A circuit breaker's overload release needs a part that carries the pole's 125 A and warms a bimetal with it, within 10 W for the whole pole. Datum is the rear face, lower edge and centre plane of the bimetal's foot, which is 8 mm wide and flat for 5.3 mm up; its strip then runs forward with its top at 7.3 mm. Current enters by a 5.3 mm braid at 13.5 mm up and 11.9 to the left, in the plane of the foot's rear face, where an arc runner 8 mm wide also lies, 9.2 to the left and up to 9.1 mm; it leaves to a copper plate whose rear face is 14.3 mm forward, from 10.7 mm up. A set screw 5.3 mm forward presses down at 9.7 mm up and must be able to shift the bimetal's tip; case walls stand 18.7 mm left, 4.3 right and 16.5 up, and 400,000 are made yearly.

The part must be a resistor, a support and an adjustable spring at once. I make it from 1.2 mm brass. The current's path is about 40 mm long at some 9.5 mm²: 0.062 x 40 / 9.5 = 0.26 mΩ, or 4 W at 125 A. Copper would give about a quarter of that heat.

From the braid's tab, 9.2 mm wide, a wing 6.9 mm high leads the current behind the bimetal's foot. This is the narrowest place: 8.3 mm² and 15 A/mm². An 8 mm strip then rises and runs forward 1.2 mm above the bimetal, so the root is heated from two sides. It turns up again to lie flat on the copper plate for brazing.

The level span is also what the set screw bends. As it gives, the foot tilts and the bimetal's tip moves.

Tab, wing and strip come from one flat blank with two bends of 1 mm inner radius, so a progressive die makes it.

The part in OpenSCAD (millimetres):

```openscad
// Heater. All the current passes along the bimetal's root and behind its foot, and on by the wing to the braid.
// The setting screw bends the span, and so moves the bimetal's tip.
// X runs forward, Y up and Z to the right; the datum on the bimetal's foot lies at X = 11.7, Y = 47.5, Z = 0.

$fn = 96;

FLOOR = 2;
PLATE_X = 26;
HEATER_T = 1.2;
HEATER_R = 1;
HEATER_X = 10.5;
HEATER_Y = 56;
HEATER_LOW = 47.5;
HEATER_TOP = 63.8;
BIMETAL_W = 8;
BIMETAL_Z = 20.7;

HEATER_FACE = HEATER_X + HEATER_T;
HEATER_WING = HEATER_Y - HEATER_R - HEATER_T / 2;
HEATER_TAB = [FLOOR + 0.3, 11.5];

low = HEATER_TAB[0] - BIMETAL_Z;
high = HEATER_TAB[1] - BIMETAL_Z;

// Points of a quarter arc about a centre, from angle a to angle b.
function arc(centre, r, a, b) =
    let (n = $fn / 4)
    [for (i = [0 : n]) let (w = a + (b - a) * i / n) centre + r * [cos(w), sin(w)]];

// Sheet HEATER_T thick, bent twice with inner radius HEATER_R.
module strip(width) {
    outer = HEATER_R + HEATER_T;
    root_bend = [HEATER_X + outer, HEATER_Y - HEATER_R];
    end_bend = [PLATE_X - outer, HEATER_Y + outer];

    translate([0, 0, -width / 2])
        linear_extrude(width)
            polygon(concat(
                [[HEATER_X, HEATER_LOW], [HEATER_FACE, HEATER_LOW]],
                arc(root_bend, HEATER_R, 180, 90),
                arc(end_bend, outer, 270, 360),
                [[PLATE_X, HEATER_TOP], [PLATE_X - HEATER_T, HEATER_TOP]],
                arc(end_bend, HEATER_R, 360, 270),
                arc(root_bend, outer, 90, 180)
            ));
}

// Flat sheet in the plane of the strip's root, from Z = low to Z = tip.
module plate(tip, top) {
    translate([HEATER_X, HEATER_LOW, low])
        cube([HEATER_T, top - HEATER_LOW, tip - low]);
}

union() {
    strip(BIMETAL_W);
    plate(0, HEATER_WING);
    plate(high, HEATER_TOP);
}
```
